- Stiffens the upright end wall of a robot frame behind its bumper, so that a knock in the middle doesn't dish the wall.
- The wall is 4 mm steel with a flange bent back at each side. The flanges' inner faces are 272 mm apart and reach 26 mm back from the wall's inner face; the inside bend radius is 4 mm.
- Bumper screw heads, 8 mm across, sit on the wall's inner face, 147 mm above the ground. An insert panel starts at 183.
- Load: up to 1,350 N at the middle, square to the wall.
- Steered wheel gear sweeps 115 mm round points 185 mm to each side of the middle and 139.5 mm behind the wall's inner face.
- Outdoors, splashed from below. 300 a year.

I treat the rib as a beam between the two flanges, with the push at mid-span: 1,350 × 0.272 / 4 = 92 N m. A 4 mm plate on edge to the load, 40 mm deep, sees 86 MPa even if the wall helps nothing. That suits S235, which welds to the wall.

The full depth is needed only toward the middle. Outside 90 mm it tapers to 24 mm at the flanges, where the moment has gone. This keeps the corner about 125 mm from the steering centre, clear of the 115 mm sweep.

The two front corners are cut off by 5 mm, so that the plate seats against the wall without riding on the bend. It is 271 mm long, 0.5 mm short of the flange at each end: a plate of the full 272 mm that lies between the flanges jams if they are bent half a millimetre too close. The welds close the gaps. It lies 158 to 162 mm above the ground, between the bumper's screw heads and the insert panel, and a driver still reaches the screws. It is a flat laser-cut blank with no bends or holes.

CAD program (build123d, mm):

```python
"""End rib. It spans the end wall's flanges behind the bumper, and keeps clear of the steered wheel gear.

x is measured from the middle of the wall, z up from the ground, and y forward from the robot's middle: the wall's inner face is at y = 382.
"""

from build123d import *

SHELL = (239, 388, 417, 30)
SEAM_X = 140
SKIN_T = 2
PLATE_T = 4
END_FLANGE, RIB_Z, RIB = 30, 158, (90, 40)  # the rib behind each bumper: half its length at full depth, and that depth
RIB_GAP = 0.5  # to the flange at each end, closed by the weld


def outline(points):
    """A closed sketch through (x, y) or (x, y, corner radius)."""
    if sum(a[0] * b[1] - a[1] * b[0] for a, b in zip(points, [*points[1:], points[0]])) < 0:
        points = points[::-1]
    with BuildSketch() as sketch:
        Polygon(*[p[:2] for p in points], align=None)
        for x, y, radius in (p for p in points if len(p) > 2 and p[2]):
            fillet(sketch.vertices().sort_by_distance((x, y, 0))[0], radius)
    return sketch.sketch


def level(z):
    return Plane.XY.offset(z)


SHELL_Y = SHELL[1] - SKIN_T  # outer face of the wall
END_PLATE_Y = SHELL_Y - PLATE_T

side = SEAM_X - PLATE_T - RIB_GAP
half = [(side - 5, END_PLATE_Y), (side, END_PLATE_Y - 5), (side, SHELL_Y - END_FLANGE + 2), (RIB[0], END_PLATE_Y - RIB[1], 30)]
with BuildPart() as rib:
    extrude(level(RIB_Z) * outline([*half, *[(-x, *rest) for x, *rest in half[::-1]]]), PLATE_T)

result = rib.part
```
